- Cushions the small of the back against the metal hip band of a load-carrying frame.
- Datum: the frame's centre line, heights from 3 mm above its foot.
- Frame: flat for 60 mm to each side, but open in the middle, where a channel about 67 wide runs up the spine. Beyond the flats the band curves forward at 129 mm inside radius.
- The metal's lower edge is at about 3 beside the channel, and climbs to between 26 and 36 round the band. Its upper edge is at about 103 near the middle and 120 further round.
- A sliding plate works in the channel. Its flanges lie on the frame's flats, 46 mm to each side, come down to height 101.6 at the lowest setting, and must stay free.
- A lumbar pad hangs on to this part by a tongue 80 wide, which needs a 25 mm lap.
- Separate side pads, on thin springy plates, begin about 205 mm round from the centre when the belt is on its second pair of holes. Each of the four further pairs brings them 45 mm nearer, to about 25 on the last.
- The band has square holes for accessories, about 155 and 210 mm round from the centre, at heights 50 and 100. Their M5 carriage bolts go in from the wearer's side, with heads 13 across and 3 high.
- A tight belt presses on it for hours; sweat.
- 60 a year.

The pad has to bridge the open channel without sagging into it, so I take firm foam, 8 mm thick and faced with cloth. It is glued to the flats and the band.

Unrolled it is about 376 mm wide. Each end wraps 54° round the band's curve and runs on for 10 mm. That stops short of the side pads on the belt's first two pairs of holes. From the third pair on they lie over this pad's ends, by about 30 mm there and 165 on the last, and ride up by its 8 mm at most.

In the middle it covers heights 22 to 98, which leaves 3.6 mm to the sliding plate at its lowest and plenty of face for the lumbar pad's lap. Toward the ends it climbs with the band, to between 40 and 113, and so stays inside the band's edges there. The end corners have an 8 mm radius, so they don't peel.

It is cut flat and bends to the 129 mm radius as it is glued on, so there is no forming tool.

A plain pad covers the accessory holes at 155 mm, two on each side, and no bolt can be put into them once it is glued. So each end has a 16 mm hole at height 50, and a notch 16 mm wide from the top edge down to height 92, both centred 151 mm from the middle of the flat blank. The bolt heads lie 5 mm under the pad's face.

CAD program (CadQuery, mm):

```python
"""Hip pad."""

from math import ceil, cos, radians, sin
import cadquery as cq

FRAME_T = 3
CHANNEL_DEPTH = 20  # from the back of the channel to the back of the frame's flats
HIP_HALF = 192
HIP_R = 132
FOAM_T = 8
HIP_PAD_ROLL = 54
BAND_HOLE_S, BAND_HOLE_Z = 95, (50, 100)  # the accessory holes behind the pad: how far round the band's curve, and their heights
BOLT_ROOM = 16  # for the head of an M5 carriage bolt, 13 across

WING_Y = FRAME_T + CHANNEL_DEPTH  # the face of the frame's flats that the pad is glued to; y = 0 is the back of the channel

flat = HIP_HALF - HIP_R  # half the width of the flat middle
outer_r = HIP_R - FRAME_T
allowance = radians(HIP_PAD_ROLL) * (outer_r - FOAM_T / 2)  # length of the roll along the pad's middle line
half = flat + allowance + 10


def low_edge(x):
    """Height of the blank's lower edge."""
    return 22 + (40 - 22) * max(x - 55, 0) / (half - 55)


def high_edge(x):
    """Height of the blank's upper edge."""
    return 98 + (113 - 98) * max(x - 95, 0) / (half - 95)


def curled(s):
    """The plane that touches the pad's outer face s into the right roll: x along the pad, y up."""
    a = radians(HIP_PAD_ROLL) * s / allowance
    return cq.Plane(
        origin=(flat + outer_r * sin(a), WING_Y + outer_r * (1 - cos(a)), 0),
        xDir=(cos(a), sin(a), 0),
        normal=(sin(a), -cos(a), 0),
    )


def section(s):
    """The pad's cross-section s into the roll."""
    low, high = low_edge(flat + s), high_edge(flat + s)
    corners = [(0, low, 0), (0, high, 0), (0, high, -FOAM_T), (0, low, -FOAM_T)]
    plane = curled(s)
    return cq.Wire.makePolygon([plane.toWorldCoords(p) for p in corners], close=True)


def roll(a, b):
    """The stretch of the roll from a to b."""
    steps = max(4, ceil((b - a) / 8))
    sections = [section(a + (b - a) * i / steps) for i in range(steps + 1)]
    return cq.Workplane(obj=cq.Solid.makeLoft(sections))


# The flat middle
middle = (
    cq.Workplane("XZ", origin=(0, WING_Y, 0))
    .polyline([
        (-flat, low_edge(flat)), (-55, 22), (55, 22), (flat, low_edge(flat)),
        (flat, 98), (-flat, 98),
    ])
    .close()
    .extrude(-FOAM_T)
)

# The flat tip beyond the roll
tip_outline = (
    cq.Sketch()
    .polygon([
        (0, low_edge(half - 10)), (10, 40), (10, 113), (0, high_edge(half - 10)),
        (0, low_edge(half - 10)),
    ])
    .vertices(">X")
    .fillet(8)
)
tip = cq.Workplane(curled(allowance)).placeSketch(tip_outline).extrude(-FOAM_T)

# The upper edge starts to rise at x = 95 on the blank
wing = roll(0, 95 - flat).union(roll(95 - flat, allowance)).union(tip)

# The pad's middle line is shorter than the band's. The upper room is a notch, open at the top edge.
at = BAND_HOLE_S * (outer_r - FOAM_T / 2) / (HIP_R - FRAME_T / 2)
r, (low, high) = BOLT_ROOM / 2, BAND_HOLE_Z
notch_outline = (
    cq.Sketch()
    .push([(0, (high - r + 120) / 2)])
    .rect(BOLT_ROOM, 120 - (high - r))
    .reset()
    .vertices()
    .fillet(4)
)
rooms = cq.Workplane(curled(at)).workplane(offset=1)
hole = rooms.moveTo(0, low).circle(r).extrude(-(FOAM_T + 3))
notch = cq.Workplane(rooms.plane).placeSketch(notch_outline).extrude(-(FOAM_T + 3))
wing = wing.cut(hole).cut(notch)

result = middle.union(wing).union(wing.mirror("YZ"))
```
